Air drives this toothed piston 6.96 mm each way from mid-stroke in a 10 mm bore to turn a pinion; 10,000 are made a year. The pinion has module 0.6, 14 teeth, 20° and a shift of 0.2, and its axis lies 7.75 mm from the bore's. Each end needs a lip seal for a 7 mm groove, 2.1 wide, and a slit guide ring of 8.35 mm bore, 1.5 wide. From mid-bore, the full bore ends at 24.37 mm; a 10.5 mm chamber follows, with an air hole at 25.7 or 27 mm. At full stroke the piston's end stands at 27.96 mm, against a stop with a 4 mm face that takes 110 N. The teeth take 55 N. A 3 × 5 magnet must work a switch beside the bore, on the side away from the pinion. A sleeve must hold the teeth toward the pinion at assembly.

The magnet rules out ordinary steel, which would short its field. Cold-drawn 303 is austenitic and cuts freely.

Full stroke fixes the length: 2 × (27.96 − 6.96) = 42 mm. The body is 9.7 mm across, so only seals and guide rings touch the bore. The seal groove's outer edge reaches 23.86 mm at full stroke, 0.5 mm short of the bore's end. Beyond it, a 6.5 mm nose leaves a 2 mm gap all round, so the air hole is never covered.

Eleven tooth gaps are cut in a flat 23 mm long. The teeth are thinned by 0.04 mm for backlash. A gap lies exactly in the middle and both ends are alike, so the piston fits either way round and one turning program makes both ends.

The magnet lies in a round-bottomed keyway in the middle of the back. A flat on each nose, 2.75 mm from the axis, keys the piston in the assembly sleeve.

The part in CadQuery (millimetres):

```python
"""Rack piston. A piston at each end; it lies along x with its teeth toward +y."""

from math import pi, radians, sqrt, tan
import cadquery as cq

EDGE = 0.3  # broken edges and lead-ins
BORE_SPACING = 15.5
BORE_Y = BORE_SPACING / 2
MODULE, TEETH, SHIFT, PRESSURE_ANGLE, BACKLASH = 0.6, 14, 0.2, 20, 0.04  # backlash: off each member; a mesh binds only when 0.11 too close
PITCH_R = MODULE * TEETH / 2
RACK_L, RACK_D = 42, 9.7
NOSE_D, NOSE_L = 6.5, 2.9
NOSE_FLAT, NOSE_FLAT_L = 2.75, 2.5  # a flat on the tooth side of each nose keys the rack to its fitting sleeve
RACK_GAPS, RACK_FLAT_L = 11, 23
RACK_LINE = BORE_Y - PITCH_R - SHIFT * MODULE
GUIDE_X, GUIDE_GROOVE_D, GUIDE_GROOVE_W = 12.9, 8.35, 1.6
SEAL_X, SEAL_GROOVE_D, SEAL_GROOVE_W = 15.65, 7, 2.5  # JIS B 2406 P7 groove
MAGNET_L = 5
MAGNET_Y = -3.2
MAGNET_POCKET_D = 3.05

r, nose, end = RACK_D / 2, NOSE_D / 2, RACK_L / 2
slope, tip, root = tan(radians(PRESSURE_ANGLE)), RACK_LINE + MODULE, RACK_LINE - 1.25 * MODULE
gap = (pi * MODULE / 2 + BACKLASH) / 2

half = [
    (GUIDE_X - GUIDE_GROOVE_W / 2, r),
    (GUIDE_X - GUIDE_GROOVE_W / 2, GUIDE_GROOVE_D / 2),
    (GUIDE_X + GUIDE_GROOVE_W / 2, GUIDE_GROOVE_D / 2),
    (GUIDE_X + GUIDE_GROOVE_W / 2, r),
    (SEAL_X - SEAL_GROOVE_W / 2, r),
    (SEAL_X - SEAL_GROOVE_W / 2, SEAL_GROOVE_D / 2),
    (SEAL_X + SEAL_GROOVE_W / 2, SEAL_GROOVE_D / 2),
    (SEAL_X + SEAL_GROOVE_W / 2, r),
    (end - NOSE_L - EDGE, r),
    (end - NOSE_L, r - EDGE),
    (end - NOSE_L, nose),
    (end - EDGE, nose),
    (end, nose - EDGE),
    (end, 0),
]
rack = (
    cq.Workplane("XY")
    .polyline(half + [(-x, y) for x, y in reversed(half)])
    .close()
    .revolve(360, (0, 0, 0), (1, 0, 0))
)

flat = cq.Workplane("XY").center(0, tip + r / 2).rect(RACK_FLAT_L, r).extrude(r, both=True)
wide, narrow = gap + MODULE * slope, gap - 1.25 * MODULE * slope
gaps = (
    cq.Sketch()
    .rarray(pi * MODULE, 1, RACK_GAPS, 1)
    .polygon([(-narrow, root), (narrow, root), (wide, tip), (-wide, tip), (-narrow, root)])
)
teeth = cq.Workplane("XY").placeSketch(gaps).extrude(r, both=True)
nose_flats = (
    cq.Workplane("XY")
    .center(0, NOSE_FLAT + r / 2)
    .rarray(RACK_L - NOSE_FLAT_L, 1, 2, 1)
    .rect(NOSE_FLAT_L, r)
    .extrude(r, both=True)
)
rack = rack.cut(flat).cut(teeth).cut(nose_flats)

# A round-bottomed keyway, which takes the magnet only lengthwise
pocket_r = MAGNET_POCKET_D / 2
diag = pocket_r * sqrt(0.5)
keyway = (
    cq.Workplane("XZ", origin=(0, MAGNET_Y, 0))
    .slot2D(MAGNET_L + MAGNET_POCKET_D, MAGNET_POCKET_D)
    .extrude(r)
)
bottom = (
    cq.Workplane("XZ", origin=(0, MAGNET_Y, 0))
    .moveTo(-MAGNET_L / 2 - pocket_r, 0)
    .threePointArc((-MAGNET_L / 2 - diag, diag), (-MAGNET_L / 2, pocket_r))
    .lineTo(MAGNET_L / 2, pocket_r)
    .threePointArc((MAGNET_L / 2 + diag, diag), (MAGNET_L / 2 + pocket_r, 0))
    .close()
    .revolve(360, (0, 0, 0), (1, 0, 0))
)

result = rack.cut(keyway).cut(bottom)
```
